This plate moves ±70 mm in x between the base and top plates of a microscope stage, carrying 70 N. Datum: optical axis and base underside, y running back.

Below, the base ends at 11.5. The plate rests on two 225 mm rails, tops at 13, at y −97.3 to −89 and 69 to 77.3. The base's own rails stand beside them, also up to 13, at y −107 to −98.7 and 78.7 to 87. Its motor, 56 × 31 at (−36, −71), lengthwise in x, reaches 10.9, and its two screw heads, at y −71 and −64, reach 12.3. The plate holds a 3 mm stop pin at (0, 61.5) and 5 × 2 mm magnets at x −36.7 and 122.7, y −77.5. The plate also holds a 150 × 6 mm encoder scale along x at (2, −67), on a face at 13.5.

Above, it carries two 175 mm rails along y: undersides at 17, outer faces at x ±163.5, the left one pushed inward for preload. All rails take M4 every 50 mm. The top plate, 327 × 235, fills heights 20 to 30 and moves ±45 in y; its stop pin is at (−138, 0). Its rails hang down to 17 at x ±145.5 to ±153.8, the right one with a 1.5 mm friction bar on its inner side.

Seated near 16.5, lengthwise in y: motor 56 × 31 at (127.5, −36), read head at (123.5, 2), board at (126, 43). Their leads pass down behind the board, under a lid, to a clamp beneath the plate at (20, 95).

Clear a 24 mm objective. 200 yearly.

Both axes meet in this plate, so it needs accurate seats on both faces within 18 mm of height. I mill it from aluminium 6061 and anodise it. The web is only 7.5 mm thick between heavier ends, 3 mm where pockets from both faces cross and 2.5 mm over the groove for the leads, so the plate is stress-relieved between roughing and finishing.

A recess 328 mm wide lets the top plate sink in with 0.5 mm at each side. The ends keep their full height beside the upper rails. The right rail bears on a shoulder 2.5 mm high. The left has 0.5 mm free behind it and four M4 set screws. The lower rails sit in seats 1 mm deep, screwed from above.

The opening is 210 × 110 mm. At the end of travel its edge is 105 − 70 = 35 mm from the axis, 23 mm clear of the objective. Pockets under both ends leave a 3 mm top and save mass.

The model, in build123d:

```python
"""Middle plate."""

from collections import namedtuple
from build123d import *

CLEAR = {2: 2.4, 2.5: 2.9, 3: 3.4, 4: 4.5, 5: 5.5, 6: 6.6}
CUT, FLIP = Mode.SUBTRACT, Rot(180, 0, 0)
FRONT = Rot(90, 0, 0)
STAGE_L = 400
STAGE_W = 235
STAGE_H = 30
CORNER = 8
BASE_T, WEB_TOP, GAP, TOP_L = 11.5, 19.5, 0.5, 327
APERTURE = (160, 110)
LOOP_Y = (91, 115)
LOOP_X = 20
COVER_T = 1
LEAD_SCREWS = [Pos(x, 107, WEB_TOP + COVER_T) for x in (117, 137)]
LEAD_PIT, LEAD_GROOVE = ((118, 136), (70, 100)), ((LOOP_X + 8, 136), (90.5, 100))  # way of the Y leads through and under the middle plate
TRANSPORT_LOCK = Pos(-103, -60)  # for shipping, an M4 x 30 goes up through all three plates here
Drive = namedtuple("Drive", "frame span travel rail cage plate top adjusted")
X_DRIVE = Drive(Pos(0, -98, 0), 176, 135, 225, 145, STAGE_L, BASE_T, 0)
Y_DRIVE = Drive(Pos(154.5, 0, 12) * Rot(0, 0, 90), 309, 85, 175, 125, STAGE_W, WEB_TOP - 12, 1)
RAIL_W = 9
RAIL_H = 8
RAIL_Z = 9
RAIL_PITCH = 50
RAIL_END = 12.5
RAIL_HOLE_W = 5.5
RAIL_GRIP = 2
FLOOR, CEILING = RAIL_Z - RAIL_H / 2 - GAP, RAIL_Z + RAIL_H / 2 + GAP
BAY_W = 40.5
OVERRUN = 2.5
BAR_T = 1.5
MOTOR_U = -36
CARRIER_L, CARRIER_W, CARRIER_TOP, LID_T = 56, (11.5, 42.5), 10.1, 0.8
MOTOR_SCREWS = [Pos(s * 24, w, CARRIER_TOP + LID_T) for s, w in ((-1, 27), (1, 34))]
BOARD, BOARD_U, BOARD_W, BOARD_Z = (38, 22, 1.6), 43, 28.5, 5.3
BOARD_HOLES, HALL = [(-7.5, 0), (7.5, 0)], (5, -8)
READ_HEAD_AT = Pos(2, 31, FLOOR)
READ_HEAD_SCREWS = [Pos(u, 0, -FLOOR) * FLIP for u in (-5, 5)]
MAGNET = (5, 2)
MAGNET_REACH = 7.2
STOP_W, PIN, PAD = 16.5, (3, 8), (6, 3)
CLAMP_H = 3.5
CLAMP_SCREW = Pos(0, 4.5, CLAMP_H)
MIDDLE_CLAMP = Pos(LOOP_X, LOOP_Y[0] + 4, BASE_T + GAP) * Rot(0, 180, 0)


def block(xs, ys, zs, r=0, at=Pos(), mode=Mode.ADD):
    """A box with rounded upright edges; a side is a range, or a width about 0."""
    (x0, x1), (y0, y1) = (sorted(v) if isinstance(v, tuple) else (-v / 2, v / 2) for v in (xs, ys))
    with BuildSketch(Plane(at * Pos((x0 + x1) / 2, (y0 + y1) / 2, zs[0]))) as plan:
        RectangleRounded(x1 - x0, y1 - y0, r) if r else Rectangle(x1 - x0, y1 - y0)
    extrude(plan.sketch, zs[1] - zs[0], mode=mode)


def pocket(xs, ys, zs, r=0, at=Pos()):
    block(xs, ys, zs, r, at, CUT)


def slot(at, length, width, depth):
    with BuildSketch(Plane(at)) as plan:
        SlotCenterToCenter(length, width)
    extrude(plan.sketch, -depth, mode=CUT)


def rounds(places, d, z0, z1, mode=Mode.ADD):
    with Locations(*[place * Pos(0, 0, (z0 + z1) / 2) for place in places]):
        Cylinder(d / 2, abs(z1 - z0), mode=mode)


def holes(places, d, z0, z1):
    rounds(places, d, z0, z1, CUT)


def counterbored(screws, d, grip, head, depth):
    holes(screws, CLEAR[d], 0, -grip)
    holes(screws, head, 0, depth)


def countersunk(screws, d, grip):
    holes(screws, CLEAR[d], 0, -grip)
    with Locations(*screws):
        Cone(0, 1.14 * d, 1.14 * d, align=(Align.CENTER, Align.CENTER, Align.MAX), mode=CUT)


def guides(drive):
    return [drive.frame, drive.frame * Pos(0, drive.span) * Rot(0, 0, 180)]


def rails(drive, upper):
    return [guide * Pos(0, 0, RAIL_Z) * (Rot() if upper else FLIP) for guide in guides(drive)]


def stations(drive):
    return [RAIL_END - drive.rail / 2 + k * RAIL_PITCH for k in range(drive.rail // RAIL_PITCH + 1)]


def rail_screws(drive, on):
    return [rail * Pos(u, RAIL_HOLE_W, RAIL_H / 2 + RAIL_GRIP) for rail in on for u in stations(drive)]


def preload_screws(drive):
    """One at each rail screw; a rail screw at mid-length would get a pair beside it, but the rail preloaded here has none there."""
    return [guides(drive)[drive.adjusted] * Pos(u, -RAIL_W - 8, RAIL_Z - 1) * FRONT for at in stations(drive) for u in ([at] if at else [-12, 12])]


def motor(drive):
    return drive.frame * Pos(MOTOR_U, 0)


def board(drive):
    return drive.frame * Pos(BOARD_U, BOARD_W, BOARD_Z)


def board_screws(drive):
    return [board(drive) * Pos(u, w, BOARD[2]) for u, w in BOARD_HOLES]


def read_head_screws(drive):
    return [drive.frame * READ_HEAD_AT * screw for screw in READ_HEAD_SCREWS]


def magnets(drive):
    return [drive.frame * Pos(BOARD_U + s * (drive.travel / 2 + HALL[0] + MAGNET_REACH), BOARD_W + HALL[1], CEILING - MAGNET[1] / 2) for s in (-1, 1)]


def stop(drive):
    return guides(drive)[1] * Pos(0, STOP_W, drive.top - PAD[1])


def stop_gap(drive):
    return drive.travel + 2 * OVERRUN + PIN[0] + PAD[0]


def lower_half(drive, bay_end):
    """What a drive needs in the plate under it: rail seats, motor bay and stop slot."""
    for k, guide in enumerate(guides(drive)):
        behind = GAP if k == drive.adjusted else 0  # the adjusted rail bears on its set screws only
        pocket(drive.plate, (-RAIL_W - behind, 0), (FLOOR + GAP, CEILING), at=guide)
        pocket(drive.plate, (0, RAIL_W + BAR_T + GAP), (FLOOR, CEILING), at=guide)
    pocket((MOTOR_U - CARRIER_L / 2 - 6, bay_end), (0, BAY_W), (FLOOR, CEILING), 5, drive.frame)
    pocket(CARRIER_L + 2, (RAIL_W, CARRIER_W[1] + 5), (FLOOR, CEILING), 4.5, motor(drive))
    pocket(10, (BAY_W, BAY_W + 15), (FLOOR, CEILING), at=motor(drive))  # way of the hex key from the opening to the screw that loads the motor's springs
    countersunk(read_head_screws(drive), 2, FLOOR)
    rounds(board_screws(drive), 6, -BOARD[2], FLOOR - BOARD_Z - BOARD[2])
    slot(stop(drive) * Pos(0, 0, PAD[1]), stop_gap(drive), PAD[0], PAD[1])
    counterbored(rail_screws(drive, rails(drive, False)), 4, RAIL_GRIP, 8.5, 5)
    holes(board_screws(drive) + [motor(drive) * screw for screw in MOTOR_SCREWS], 2.5, 0, -11)
    holes(preload_screws(drive), 4, -8, 2.5)


def upper_half(drive):
    """What a drive needs in the plate over it: rail seats and room for motor, scale and magnets."""
    under = drive.top + GAP
    for guide in guides(drive):
        pocket(drive.plate, (0, RAIL_W), (under, CEILING - GAP), at=guide)
        pocket(drive.plate, (-RAIL_W - GAP, 0), (under, CEILING), at=guide)
    reach = (MOTOR_U - CARRIER_L / 2 - drive.travel / 2 - 5, 140)
    pocket(reach, (RAIL_W + 2, CARRIER_W[1] + 1.5 if under < CARRIER_TOP else BAY_W), (under, CEILING), 5, drive.frame)
    counterbored(rail_screws(drive, rails(drive, True)), 4, RAIL_GRIP, 8.5, 5)
    holes(magnets(drive), MAGNET[0] + 0.1, 0, MAGNET[1])
    holes([stop(drive)], PIN[0], 0, 11)


under = BASE_T + GAP
with BuildPart() as part:
    block(STAGE_L, STAGE_W, (under, STAGE_H), CORNER)
    pocket(TOP_L + 2 * GAP, STAGE_W, (WEB_TOP, STAGE_H))
    pocket(APERTURE[0] + 50, APERTURE[1], (under, STAGE_H), 12)
    lower_half(Y_DRIVE, 84)
    upper_half(X_DRIVE)
    for s in (-1, 1):
        pocket((s * 174, s * 196), (-84, 64), (under, STAGE_H - 3), 7)  # lightening
    holes(preload_screws(Y_DRIVE), CLEAR[4], 2.5, 30)
    pocket(*LEAD_PIT, (under + FLOOR, WEB_TOP), 4.5)
    pocket(*LEAD_GROOVE, (under, under + FLOOR + GAP), 4.5)
    holes(LEAD_SCREWS, 2.5, 0, -9)
    holes([TRANSPORT_LOCK], CLEAR[4], under, WEB_TOP)
    holes([MIDDLE_CLAMP * CLAMP_SCREW], 2.5, 0, -16)

result = part.part
```
